- Covers a satellite receiver with compass on the flat roof of a drone. Signals must pass through it.
- Datum: centre of the receiver, on the roof's upper face.
- Receiver: 32 × 32 mm with rounded corners, from 1 to 5 mm above the roof; on it a 25 × 25 patch up to 9 mm.
- Roof: 1.6 mm thick, with 2.9 mm holes 21.5 mm to the left, right and rear. Screws come from below.
- The receiver's lead comes up through a slot 21 mm ahead of the centre.
- Room: the roof ends 34 mm behind the centre; an 8 mm button head stands at 26 right, 27 aft.
- Open air, sun, up to 60 °C in store. It carries only knocks by hand.
- 30 a year.

PETG lets the signals through and stands the heat. The cover is printed upside down, so its top is a flat disc 42 mm across and the side flares outward from there to a 62 mm foot. The foot stays inside the roof's edge and clear of the button.

At 13 mm high with a 1.6 mm top, it leaves 2.4 mm above the patch.

Three bosses grow inward from the side wall at the roof's holes. They end 18.1 mm from the centre, which clears the board's edge by 2.1 mm. Each takes a brass M2.5 insert from below, so no screw shows or lets water in from above. The front has no boss, since the lead comes up there.

The model, in build123d:

```python
"""Dome."""

from build123d import *

DOWN = (Align.CENTER, Align.CENTER, Align.MAX)
M25_INSERT = 3.5
INSERT_DEPTH = 6
LEAD_IN = 0.4
SKIN = 1.6
DOME_H = 13
DOME_R = 27
DOME_FOOT_R = 31
DOME_TOP_R = 21
DOME_SCREWS = [(21.5, 0), (-21.5, 0), (0, -21.5)]
FLIP = Rot(180, 0, 0)


def insert_holes(places, d, depth=INSERT_DEPTH):
    """Holes for heat-set inserts in the part being built, down each place's -Z, with a lead-in."""
    with Locations(*places):
        Cylinder(d / 2, depth, align=DOWN, mode=Mode.SUBTRACT)
        Cone(d / 2, d / 2 + LEAD_IN, LEAD_IN, align=DOWN, mode=Mode.SUBTRACT)


with BuildPart() as dome:
    with BuildSketch(Plane.XZ):
        with BuildLine():
            Polyline((DOME_TOP_R, DOME_H), (0, DOME_H), (0, 0), (DOME_FOOT_R, 0), (DOME_FOOT_R, 0.6))
            Spline((DOME_FOOT_R, 0.6), (DOME_R, 6), (DOME_TOP_R, DOME_H), tangents=((-1, 1), (-1, 1)))
        make_face()
    revolve(axis=Axis.Z)
    with BuildPart(mode=Mode.SUBTRACT):  # the room inside, less three bosses
        with BuildSketch(Plane.XZ):
            Polygon((0, 0), (DOME_R - SKIN, 0), (DOME_R - 2.5, 6.5), (DOME_TOP_R - 1, DOME_H - SKIN), (0, DOME_H - SKIN), align=None)
        revolve(axis=Axis.Z)
        with BuildSketch():
            for x, y in DOME_SCREWS:
                SlotCenterPoint((1.25 * x, 1.25 * y), (x, y), 6.8)
        extrude(amount=DOME_H, mode=Mode.SUBTRACT)
    insert_holes([Pos(x, y) * FLIP for x, y in DOME_SCREWS], M25_INSERT, INSERT_DEPTH + 1.5)

result = dome.part
```
